Two circuit boards of a robot overlap at the nose and need a spacer between them. Datum: the middle of the overlap, on the lower board's top face, 5.9 mm above the floor.
- The overlap is 64 mm wide and 10 mm long. Two M3 screws pass through it, 27 mm to each side.
- A pin header stands on the lower board in the middle of the overlap, its row along the 64 mm. Its plastic strip is 25.4 mm long, 2.54 mm wide and 1 mm high. Its pins reach 6 mm up, through the upper board (1.6 mm thick), and should enter the socket on top by at least 2.5 mm.
- A bumper wire 1.3 mm thick lies on the lower board's level and must slide freely under the upper board.
- Sensors hang 6 mm below the upper board and must clear the floor by at least 1 mm.
- One piece a year.

Thickness is the whole question. The wire needs more than 1.3 mm. The pins allow at most 6 − 1.6 − 2.5 = 1.9 mm. A 1.5 mm sheet fits between: the wire has 0.2 mm of air, the pins enter the socket by 2.9 mm, and the sensors hang 5.9 + 1.5 − 6 = 1.4 mm above the floor.

I cut it by laser from acetal, which insulates between the boards and stays flat under the screws. The outline follows the overlap, 64 × 10 mm with 2 mm corners, so both boards are supported over their full width.

One slot, 3.2 mm wide and 28.6 mm long, clears the header's strip and leaves 3.4 mm of material on either side. Two 3.2 mm holes take the screws and locate the piece.

The part in FreeCAD (millimetres):

```python
"""Nose shim. Lifts the upper board clear of the bumper wire and of the header's strip."""

import FreeCAD as App
import Part
from FreeCAD import Vector

PITCH = 2.54
M3_HOLE = 3.2
CHASSIS_W = 64
CORNER_R = 2
SHIM_T, TAB_L, NOSE_SCREW_X, NOSE_PINS = 1.5, 10, 27, 10


def both_sides(x, y):
    return [(x, y), (-x, y)]


def slot(length, width, height):
    """An upright slot, length between the centres of its round ends."""
    x, r = length / 2, width / 2
    wire = Part.Wire([
        Part.LineSegment(Vector(-x, -r, 0), Vector(x, -r, 0)).toShape(),
        Part.Arc(Vector(x, -r, 0), Vector(x + r, 0, 0), Vector(x, r, 0)).toShape(),
        Part.LineSegment(Vector(x, r, 0), Vector(-x, r, 0)).toShape(),
        Part.Arc(Vector(-x, r, 0), Vector(-x - r, 0, 0), Vector(-x, -r, 0)).toShape(),
    ])
    return Part.Face(wire).extrude(Vector(0, 0, height))


shim = Part.makeBox(CHASSIS_W, TAB_L, SHIM_T, Vector(-CHASSIS_W / 2, -TAB_L / 2, 0))
corners = [e for e in shim.Edges if abs(e.BoundBox.ZLength - SHIM_T) < 0.01]
shim = shim.makeFillet(CORNER_R, corners)

shim = shim.cut(slot(NOSE_PINS * PITCH, M3_HOLE, SHIM_T))
for x, y in both_sides(NOSE_SCREW_X, 0):
    shim = shim.cut(Part.makeCylinder(M3_HOLE / 2, SHIM_T, Vector(x, y, 0)))

result = shim
Part.show(result)
```
